An operator's platform rests on a ledge in front of a column. When he stands at its front edge, its rear end tries to rise. This part holds that end down.

Datum: the column's front face, on its centre line, at the height of the platform frame's top.

- Column: 280 wide, with M12 threads at x ±78, 45 and 100 above the datum.
- Frame: 50 mm square steel tubes, whose rear faces stand 85 in front of the column. The part is welded to them.
- Tread plate: lies on the frame and reaches to 20 from the column.
- Bolt heads on the column's foot rise to 20 below the datum.
- Ledge: its front edge is 485 from the column; the platform's front edge is at 1100.
- Load: 1200 N at the front edge. With the frame's own weight, this pulls up about 2 kN at the tubes' rear faces.
- Yearly need: 10.

The lever about the ledge gives the load: 1200 × 615 / 400 is 1.85 kN, and the frame's weight brings it to 2 kN. The pull acts 77 mm from the upright's front face.

An angle does this in one piece. I take 8 mm S235, laser cut and bent once, 220 wide. The bending stress is 2000 × 77 / (220 × 8² / 6), about 66 MPa. The width also resists twist when the operator stands to one side.

The upright is bolted with four M12, so the welded platform comes off the column whole. The flat leg butts against the tubes. Its top lies 6 mm below theirs, which keeps the weld from lifting the tread plate. Its underside is 14 below the datum and clears the bolt heads by 6 mm.

The inside bend radius of 10 mm ends short of the tread plate's rear edge.

The part in build123d (millimetres):

```python
"""Platform hanger."""

from build123d import *

Y = Vector(0, 1, 0)
Z = Vector(0, 0, 1)
LOW = (Align.CENTER, Align.CENTER, Align.MIN)
CUT = Mode.SUBTRACT
CLEAR = {3: 3.4, 4: 4.5, 5: 5.5, 6: 6.6, 8: 9, 10: 11, 12: 13.5, 16: 17.5, 20: 22}  # ISO 273, medium


def grid(xs, ys, zs=(0,)):
    return [(x, y, z) for x in xs for y in ys for z in zs]


def both(size):
    return (-size, size)


COLUMN_D = 200
JOIST_END = -185
HANGER_T, HANGER_BOLTS = 8, grid(both(78), [0], (45, 100))


def aim(point, way):
    """A place at the point whose z runs along way."""
    return Location(Plane(point, z_dir=way))


def boss(points, way, d, length, mode=Mode.ADD):
    with Locations(*[aim(p, way) for p in points]):
        Cylinder(d / 2, length, align=LOW, mode=mode)


def drill(points, way, d, depth):
    boss(points, way, d, depth, CUT)


def folded(points, t, r):
    """The section of a sheet that lies to the left of the line through the points, bent to the inner radius r."""
    line = [Vector(*p) for p in points]
    ways = [(b - a).normalized() for a, b in zip(line, line[1:])]
    lefts = [Z.cross(w) for w in ways]
    other = [p + (a + b) * (t / (1 + a.dot(b))) for p, a, b in zip(line, lefts[:1] + lefts, lefts + lefts[-1:])]
    with BuildSketch(mode=Mode.PRIVATE) as sketch:
        Polygon(*[(p.X, p.Y) for p in line + other[::-1]], align=None)
        for k in range(1, len(line) - 1):
            inner, outer = (other[k], line[k]) if ways[k - 1].cross(ways[k]).Z > 0 else (line[k], other[k])
            fillet(sketch.vertices().sort_by_distance(inner)[0], r)
            fillet(sketch.vertices().sort_by_distance(outer)[0], r + t)
    return sketch.sketch


with BuildPart() as part:
    extrude(Plane.YZ * folded([(JOIST_END + COLUMN_D / 2, -HANGER_T - 6), (0, -HANGER_T - 6), (0, 130)], HANGER_T, 10), 110, both=True)
    drill(HANGER_BOLTS, -Y, CLEAR[12], HANGER_T)

result = part.part
```
